Down the front of a white robot runs a dark line that frames a status light. It leads the eye up to a dark panel, 68 mm wide, higher on the body.

Heights are from the floor, on the middle line.
- The shell behind it stands forward of the robot's axis by 241 mm at height 230, 226 at 256, 212 at 290, 203 at 335, 197 at 400 and 194 at 490. At 31 mm to each side it falls back by about 1 mm.
- Status light: 11 x 104 mm with 3 mm corners, 2.5 mm proud of the shell, centred at 360.
- A lit strip below ends at 214. A black band begins at about 505.
- No screws may show. No load but wiping with disinfectant.
- Make 150 a year.

The shell bends sharply at the foot of the line and hardly at all above, so flat sheet would spring away from it. Sintered PA12 takes the curve as drawn and needs no tool. It is filled and painted black, and bonded on, which keeps screws out of sight.

The trim is 2 mm thick over a 0.12 mm glue line, so the light stands about 0.4 mm proud of it and stays visible from the side. It begins at 215 mm, 1 mm above the lit strip. It is 15 mm wide up to 468 mm, then flares to 62 mm at 506 mm, where it meets the black band at nearly the width of the panel above.

The window has 0.2 mm of play round the light. That leaves 1.8 mm of trim on each side, thin, but held by the glue along its whole length.

The model, in FreeCAD:

```python
"""Front trim."""

import math
import FreeCAD as App
import Part
from FreeCAD import Vector

BASE_PLAN = (247, 257, 246, 2.55)
WAIST_PLAN = (187, 185, 193, 2.35)
BELL_ROWS = [(60, *BASE_PLAN), (200, *BASE_PLAN), (230, 243, 253, 241, 2.55), (256, 226, 235, 226, 2.52), (290, 210, 217, 212, 2.48),
             (335, 200, 204, 203, 2.43), (400, 194, 196, 197, 2.38), (490, 189, 189, 194, 2.35), (610, *WAIST_PLAN), (720, *WAIST_PLAN)]  # height, plan
BELL_LEVELS = range(62, 720, 16)
BOND = 0.12  # glue line on the shells
TRIM_W, TRIM_TOP_W, TRIM_FOOT, TRIM_FLARE, TRIM_TOP, TRIM_T = 15, 62, 215, 468, 506, 2
STATUS_Z, STATUS_W, STATUS_H = 360, 11, 104
FRONT = 300  # profiles are drawn on the plane at this y, with x across and z up, and extruded to the rear


def figure(corners):
    """A face on the front plane through corners (u, v) or (u, v, radius)."""
    points = [Vector(corner[0], FRONT, corner[1]) for corner in corners]
    ends, arcs = [], []
    for i, corner in enumerate(corners):
        point = points[i]
        if len(corner) == 2:
            ends.append((point, point))
            arcs.append(None)
            continue
        radius = corner[2]
        a = (points[i - 1] - point).normalize()
        b = (points[(i + 1) % len(points)] - point).normalize()
        angle = a.getAngle(b) / 2
        start = point + a * (radius / math.tan(angle))
        end = point + b * (radius / math.tan(angle))
        middle = point + (a + b).normalize() * (radius / math.sin(angle) - radius)
        ends.append((start, end))
        arcs.append(Part.Arc(start, middle, end).toShape())
    edges = []
    for i, arc in enumerate(arcs):
        if arc:
            edges.append(arc)
        edges.append(Part.LineSegment(ends[i][1], ends[(i + 1) % len(ends)][0]).toShape())
    return Part.Face(Part.Wire(edges))


def prism(face, depth):
    return face.extrude(Vector(0, -depth, 0))


def blend(rows, at):
    """The row at this station, on curves that pass through the given rows and never overshoot them."""
    rates = [[(v - u) / (b[0] - a[0]) for u, v in zip(a, b)] for a, b in zip(rows, rows[1:])]
    slopes = [rates[0], *([2 * p * q / (p + q) if p * q > 0 else 0 for p, q in zip(a, b)] for a, b in zip(rates, rates[1:])), rates[-1]]
    k = sum(row[0] <= at for row in rows[1:-1])
    step = rows[k + 1][0] - rows[k][0]
    t = (at - rows[k][0]) / step
    return [(1 + 2 * t) * (1 - t) ** 2 * a + t * (1 - t) ** 2 * step * p + t * t * (3 - 2 * t) * b + t * t * (t - 1) * step * q
            for a, b, p, q in zip(rows[k], rows[k + 1], slopes[k], slopes[k + 1])][1:]


def outline(plan, inset=0, z=0, count=24):
    """Points round a plan from the middle of its front, inset square to it."""
    half, rear, front, n = plan
    length, points = (front + rear) / 2, []
    for k in range(count):
        s, c = math.sin(k * math.tau / count), math.cos(k * math.tau / count)
        u, v = (w * (abs(s) ** n + abs(c) ** n) ** (-1 / n) for w in (s, c))
        normal = Vector(math.copysign(abs(u) ** (n - 1), u) / half, math.copysign(abs(v) ** (n - 1), v) / length, 0).normalize()
        points.append(Vector(half * u, front - length + length * v, z) - normal * inset)
    return points


def closed(points):
    curve = Part.BSplineCurve()
    curve.interpolate(Points=points, PeriodicFlag=True, Parameters=[float(i) for i in range(len(points) + 1)])
    curve.setOrigin(len(points) // 2 + 1)  # the seam runs down the rear, clear of the trim
    return Part.Wire([curve.toShape()])


def hoop(plan, inset=0, z=0, count=24):
    return closed(outline(plan, inset, z, count))


def bell(inset=0):
    """The lower body, or what lies so far under its skin."""
    slope = lambda z: (blend(BELL_ROWS, z + 1)[0] - blend(BELL_ROWS, z - 1)[0]) / 2
    hoops = [hoop(blend(BELL_ROWS, z), inset * math.hypot(1, 1.05 * slope(z)), z) for z in BELL_LEVELS]
    return Part.makeLoft(hoops, True, False, False, 8)


def layer(skin, outer, inner, face, depth):
    """What lies between two depths under a skin, inside a face that is extruded from the front plane."""
    return skin(outer).common(prism(face, depth)).cut(skin(inner))


def oblong(width, height, radius, u=0, v=0):
    return figure([(u + s * width / 2, v + t * height / 2, radius) for s, t in ((-1, -1), (1, -1), (1, 1), (-1, 1))])


def status_outline(grow=0):
    return oblong(STATUS_W + 2 * grow, STATUS_H + 2 * grow, 3, v=STATUS_Z)


half = [(TRIM_W / 2, TRIM_FOOT), (TRIM_W / 2, TRIM_FLARE, 20), (TRIM_TOP_W / 2, TRIM_TOP, 0.6)]
shape = figure(half + [(-u, *rest) for u, *rest in half[::-1]])
trim = layer(bell, -TRIM_T - BOND, -BOND, shape, 200)
trim = trim.cut(prism(status_outline(0.2), 200))

result = trim
Part.show(result)
```
